- Leads heat from the back of a motor controller's circuit board into its cast case, and keeps the two apart electrically at 52 V.
- The controller passes about 5.4 kW in hover.
- Datum: centre of the board. The board spans x ±58 for y within ±44.6, and x ±50 out to y ±53.
- Four posts, 8 mm across at x ±45, y ±47, hold the board 2 mm off the case.
- Solder joints on the board's back are not quite flat.
- The case is closed and dry inside, but shakes with the motors.
- 80,000 a year: one in each of four controllers.

The gap is 2 mm, and neither face is flat enough for a hard spacer, so the part is soft, heat-conducting silicone sheet. It also insulates the solder joints. Shapes like this are cut from sheet on a steel-rule die, which is cheap and quick to change.

The sheet is 2.5 mm thick. The posts squeeze it to 2 mm, a fifth, so it touches both faces in spite of uneven solder.

It covers most of the board: 90 x 94 mm as cut, with an 11 mm square notch at each corner. The notches stay 7 mm clear of the posts, to keep silicone from under the board's seats as it spreads.

Silicone keeps its volume, so a fifth off its thickness adds a quarter to its area: 20 cm², or about 5 mm all round its 368 mm edge. With notches only 2 mm clear, it would reach the posts before the board is down on them. The pad is 80 cm² as cut, and has about 100 cm² to carry heat once squeezed.

CAD program (FreeCAD, mm):

```python
"""Gap pad. Conducts the transistors' heat from the board to the case, and insulates its back."""

import FreeCAD as App
import Part
from FreeCAD import Vector


def about_y(points):
    """Half an outline, completed by its mirror image in the y axis."""
    return [*points, *[(-x, y) for x, y in reversed(points) if x]]


def about_x(points):
    return [*points, *[(x, -y) for x, y in reversed(points) if y]]


GAP_PAD_T = 2.5

GAP_PAD_SHAPE = about_x(about_y([(45, 36), (34, 36), (34, 47)]))  # as cut; squeezed, it spreads about 5 all round

outline = Part.makePolygon([Vector(x, y, 0) for x, y in GAP_PAD_SHAPE + GAP_PAD_SHAPE[:1]])
pad = Part.Face(outline).extrude(Vector(0, 0, GAP_PAD_T))
corners = [e for e in pad.Edges if e.BoundBox.ZLength > GAP_PAD_T / 2]
pad = pad.makeFillet(1, corners)

result = pad
Part.show(result)
```
